A robot arm shows that it is live by three blue lines of light round one of its joints. This part brings the light from an LED strip to the outside.

From the joint's axis, with the pocket's floor as z = 0:

- The pocket spans 46°. Its inner wall is at radius 28.5 mm, and it is open outward and upward, 4.25 mm deep.
- The LED strip lies on the inner wall, 1.2 mm thick and 2.7 mm high.
- A thin steel band closes the pocket from radius 33 to 33.5 mm. Its window is 24.7 mm long, measured straight across, and 3.2 mm high with round ends, centred at z = 1.5 mm.
- The band is only sprung on, and people will twist it. This part has to stop it from turning.
- Nothing may stand out past the band.
- The motor nearby can warm the place to about 87 °C if the arm works hard without a break.
- 900 a year.

Everything this part needs lies in one flat outline, so it is milled from 3 mm polycarbonate sheet, tinted blue. Acrylic guides light well and could be laser cut, but its makers allow it about 80 °C at most for long, and 87 °C comes near the point where it softens. It would miss the heat by some 7 °C. Polycarbonate bears about 115 °C, 28 °C more than the place can reach, and is milled, since a laser chars it. The guide still has to be tested hot. A moulded guide would need a tool that 900 a year won't repay.

The body spans 45°, half a degree short of the pocket at each end. It runs from radius 29.7 mm, right against the LED strip, to 32.95, just under the band. From there a shorter rib passes into the window and ends at 33.45 mm, a hair below the band's surface.

The rib also locks the band. At 3 mm it has 0.1 mm above and below in the window. Sheet sold as 3 mm can be 0.15 mm thicker, and from about 3.07 mm the rib's corners jam in the round ends, so the sheet is measured first and none over 3.05 mm is used. Its length is set by the window's round ends: spanning 38.6°, its square corners clear the curves by about 0.3 mm. That is all the band can turn before it meets the rib. Milling leaves the two inner corners at the rib's foot round. A 2 mm cutter would leave over 0.5 mm in them just under the band, where the window has about 0.45 mm to spare, so they are finished with a 0.8 mm cutter, which leaves 0.2 mm.

The model, in FreeCAD:

```python
"""Light arc. Light guide of the J3 ring. Its rib stands in the ring's window, and keeps the ring from turning."""

import math
import FreeCAD as App
import Part
from FreeCAD import Vector

SEAM_D = {1: 79, 2: 73, 3: 67, 4: 73, 5: 63, 6: 60, 7: 65}
RING_SHEET = 0.5
ARC_SPAN = 46
ARC_WIDTH = 3.2
ARC_DEPTH = 4.5
ARC_SHEET = 3  # polycarbonate, milled: acrylic doesn't bear the motor's heat
STRIP_THICK = 1.2


def polar(radius, angle, z=0):
    return Vector(radius * math.cos(math.radians(angle)), radius * math.sin(math.radians(angle)), z)


def sector(inner, outer, start, end):
    middle = (start + end) / 2
    return Part.Face(Part.Wire([Part.Arc(*(polar(outer, a) for a in (start, middle, end))).toShape(),
                                Part.LineSegment(polar(outer, end), polar(inner, end)).toShape(),
                                Part.Arc(*(polar(inner, a) for a in (end, middle, start))).toShape(),
                                Part.LineSegment(polar(inner, start), polar(outer, start)).toShape()]))


def ring_seat(joint):
    return SEAM_D[joint] - 2 * RING_SHEET


def window_length():
    return ring_seat(3) * math.sin(math.radians(ARC_SPAN / 2 - 1))


seat, half = ring_seat(3) / 2, ARC_SPAN / 2 - 0.5
rib = math.degrees(math.asin((window_length() - ARC_WIDTH + 0.6) / SEAM_D[3]))
up = Vector(0, 0, ARC_SHEET)
arc = sector(seat - ARC_DEPTH + STRIP_THICK, seat - 0.05, -half, half).extrude(up)
arc = arc.fuse(sector(seat - 1, seat + RING_SHEET - 0.05, -rib, rib).extrude(up)).removeSplitter()

result = arc
Part.show(result)
```
